- Carries a Francis turbine's overhung runner and drives the generator through a coupling. 30 a year.
- Neighbours, by station in mm from the spiral case's middle toward the generator:
  - −85 to −5: runner cone, held by an M16 screw in the shaft's tip at −35
  - −5 to 95: runner, bore tapering 1:10 up to 90, two 22 mm keys 90 long, M60 × 2 nut
  - 100 to 300: seal sleeve, bore 100, driven by two opposite M8 set screws at 290
  - 370 to 416: water thrower, bore 107
  - 493: thrust pads on the outlet side, out to radius 118
  - 531: oil disc, bore 240, screwed on behind with four M6 on a 216 mm circle
  - 596 and 1,412: middles of the bearings, bore 110, length 130
  - 940 to 1,100: 530 kg flywheel, bore 120, 32 mm key, M120 × 2 nut
  - 1,270 to 1,285: speed wheel, bore 112
  - 1,535 to 1,733: coupling, bore 100, 28 mm key
- Load: 4,290 N m at 1,000 rpm, 7,700 N m at standstill, 35 kN toward the outlet. Runaway is 1,900 rpm.

Seven pieces slide onto this shaft, so their seats get smaller toward both ends. Each piece then slides on from its own end over smaller steps.

I turn it from C45 bar in one piece, 1,767 mm long, and grind journals and seats. The thrust collar, 240 mm across and 38 mm wide, is part of it. That turns almost four fifths of the bar into chips, but the collar can't shift under 35 kN.

The keyed taper is the weakest place in torsion. Counting only the 67 mm between the floors of its two key seats, 7,700 N m gives 16 × 7.7 × 10⁶ / (π × 67³) = 130 MPa of shear. That is a rare load, and C45 bears it.

The flywheel bends the shaft by 5,200 N × 424 × 392 / 816 = 1.06 kN m. On the 109 mm left beside its key seat this is 8 MPa.

The journals measure 109.84 mm, which leaves 0.16 mm of play for oil.

CAD program (build123d, mm):

```python
"""Turbine shaft."""

from build123d import *

THRUST_X = 570
FLYWHEEL_X = 1020
COUPLING_X = 1735
PRESS = 0.04
SHRINK = 0.09
SLIP = 0.06
LEAD_IN = (1.5, 5)
HUB_BACK = 95
HUB_FRONT = -5
TAPER_D = (90, 80)
SLEEVE_R = 60
SLEEVE_END = 300
SLEEVE_SCREW = (8, 12)
SHAFT_TIP, SEAL_SEAT_D, JOURNAL_D, SHAFT_D, FLYWHEEL_SEAT_D, COUPLING_SEAT_D = -35, 100, 110, 125, 120, 100
FLYWHEEL_HUB_W = 160
THROWER_X = 416
THROWER_L = 46
THROWER_SEAT_D = 107
SPEED_WHEEL_X = 1270
SPEED_WHEEL_T = 15
SPEED_SEAT_D = 112
COUPLING_L = 198
COUPLING_GAP = 4
RUNNER_KEY, FLYWHEEL_KEY, COUPLING_KEY = (22, 14, 90, 9), (32, 18, 140, 11), (28, 16, 160, 10)
THRUST = dict(x=THRUST_X, half=142, wide=175, cap=174, crown=188, foot=123, bolt=92, seat=58, shell=26, lid=-42, lid_half=68, top=204, clip=110, oil=-106)
JOURNAL_PLAY = 0.16
SHELL_L = 130
COLLAR_R = 120
COLLAR_T = 38
THRUST_PLAY = 0.2
COLLAR_Z = THRUST["shell"] - SHELL_L / 2 - THRUST_PLAY - COLLAR_T
OIL_DISC_CIRCLE = 216
PITCH = {3: 0.5, 4: 0.7, 5: 0.8, 6: 1, 8: 1.25, 10: 1.5, 12: 1.75, 16: 2, 20: 2.5, 24: 3, 30: 3.5}
G14, G38, G12, G1 = 13.157, 16.662, 20.955, 33.249  # ISO 228 pipe threads
PITCH |= {G14: 1.337, G38: 1.337, G12: 1.814, G1: 2.309}
DOWN = (Align.CENTER, Align.CENTER, Align.MAX)
CUT = Mode.SUBTRACT
FLIP = Rot(0, 180, 0)


def facing(point, normal, x_dir=None):
    return Location(Plane(point, x_dir=x_dir, z_dir=normal))


def turns(count, start=0):
    return [Rot(0, 0, start + k * 360 / count) for k in range(count)]


def circle_of(d, count, z, start=0):
    return [turn * Pos(d / 2, 0, z) for turn in turns(count, start)]


def raised(places, by):
    return [place * Pos(0, 0, by) for place in places]


def within(frames, places):
    return [frame * place for frame in frames for place in places]


def outline(corners):
    """A sketch through corners (x, y) or (x, y, radius)."""
    with BuildSketch(mode=Mode.PRIVATE) as sketch:
        Polygon(*(corner[:2] for corner in corners), align=None)
        for x, y, r in (corner for corner in corners if corner[2:] and corner[2]):
            fillet(sketch.vertices().sort_by_distance((x, y, 0))[0], r)
    return sketch.sketch


def prism(shape, z0, z1, at=(Pos(),), mode=Mode.ADD):
    sketch = outline(shape) if isinstance(shape, list) else shape
    solid = extrude(Pos(0, 0, z0) * sketch, z1 - z0, dir=(0, 0, 1), mode=Mode.PRIVATE)
    with Locations(*at):
        add(solid, mode=mode)


def turned(profile, mode=Mode.ADD):
    return revolve(Plane.XZ * outline(profile), Axis.Z, mode=mode)


def stepped(start, steps, edge=1):
    """A shaft's profile from (diameter, end) of each step, with chamfered shoulders."""
    profile, radii = [(0, start)], [0, *(d / 2 for d, _ in steps), 0]
    for k, (d, end) in enumerate(steps):
        r = d / 2
        for z, way, other in ((start, 1, radii[k]), (end, -1, radii[k + 2])):
            c = min(edge, (r - other) / 2)
            profile += [(r - c, z), (r, z + way * c)][::way] if c > 0.2 else [(r, z)]
        start = end
    return [*profile, (0, start)]


def drill(d, depth, at):
    with Locations(*at):
        Cylinder(d / 2, depth, align=DOWN, mode=CUT)


def drill_size(d):
    return round(d + 1e-6, 1) if d <= 13 else round(2 * d + 1e-6) / 2


def tap(d, depth, at):
    """Blind threads, with the core hole two pitches deeper."""
    drill(d, depth, at)
    drill(drill_size(d - PITCH[d]), depth + 2 * PITCH[d], at)


def key_seat(key, at):
    with BuildSketch(mode=Mode.PRIVATE) as slot:
        SlotOverall(key[2], key[0])
    prism(slot.sketch, 0, key[1] + 5, [at], CUT)


def key_place(key, d, z):
    return facing((0, d / 2 - key[3], z), (0, 1, 0), (0, 0, 1))


RUNNER_KEY_D, TAPER_START = sum(TAPER_D) / 2, (TAPER_D[1] / 2 + 0.15, HUB_FRONT + 3)
SLEEVE_SCREWS = within(turns(2), [facing((0, SLEEVE_R, SLEEVE_END - 10), (0, 1, 0))])
HALF_FACE = COUPLING_GAP / 2
HUB_END = HALF_FACE + COUPLING_L
RUNNER_KEYS_AT = within(turns(2), [key_place(RUNNER_KEY, RUNNER_KEY_D, (HUB_BACK + HUB_FRONT) / 2)])
FLYWHEEL_KEY_AT = key_place(FLYWHEEL_KEY, FLYWHEEL_SEAT_D, FLYWHEEL_X)
TURBINE_KEY_AT = key_place(COUPLING_KEY, COUPLING_SEAT_D, COUPLING_X - HALF_FACE - COUPLING_L / 2)
OIL_DISC_SCREWS = circle_of(OIL_DISC_CIRCLE, 4, 0, 45)

collar, hub = THRUST_X + COLLAR_Z, FLYWHEEL_X + FLYWHEEL_HUB_W / 2
nose = [*stepped(SHAFT_TIP, [(60, HUB_FRONT)])[:3], (30, HUB_FRONT - 1), (28, HUB_FRONT - 1), (28, HUB_FRONT + 3), TAPER_START, (TAPER_D[0] / 2 + 0.15, HUB_BACK + 3)]  # M60 x 2 and taper 1:10
seat = [((SEAL_SEAT_D - SLIP) / 2 - LEAD_IN[0], HUB_BACK + 3), ((SEAL_SEAT_D - SLIP) / 2, HUB_BACK + 3 + LEAD_IN[1])]
steps = [(SEAL_SEAT_D - SLIP, SLEEVE_END), (THROWER_SEAT_D - 2, THROWER_X - THROWER_L), (THROWER_SEAT_D + SHRINK, THROWER_X), (JOURNAL_D - JOURNAL_PLAY, collar), (2 * COLLAR_R - 2 * SLIP, collar + COLLAR_T), (JOURNAL_D - JOURNAL_PLAY, THRUST_X + THRUST["half"] + 12),
         (SHAFT_D, hub - FLYWHEEL_HUB_W), (FLYWHEEL_SEAT_D + SHRINK, hub - 5), (116, hub - 1), (FLYWHEEL_SEAT_D, hub + 28), (116, SPEED_WHEEL_X),
         (SPEED_SEAT_D + SHRINK, SPEED_WHEEL_X + SPEED_WHEEL_T + 3), (JOURNAL_D - JOURNAL_PLAY, COUPLING_X - HUB_END), (COUPLING_SEAT_D + PRESS, COUPLING_X - HALF_FACE - 1)]
with BuildPart() as shaft:
    turned(nose + seat + stepped(HUB_BACK + 3, steps)[3:])
    drill(SLEEVE_SCREW[0] + 0.2, SLEEVE_SCREW[1], SLEEVE_SCREWS)
    for key, place in (*((RUNNER_KEY, place) for place in RUNNER_KEYS_AT), (FLYWHEEL_KEY, FLYWHEEL_KEY_AT), (COUPLING_KEY, TURBINE_KEY_AT)):
        key_seat(key, place)
    tap(16, 30, [Pos(0, 0, SHAFT_TIP) * FLIP])
    tap(6, 12, raised(OIL_DISC_SCREWS, collar + COLLAR_T))

result = shaft.part
```
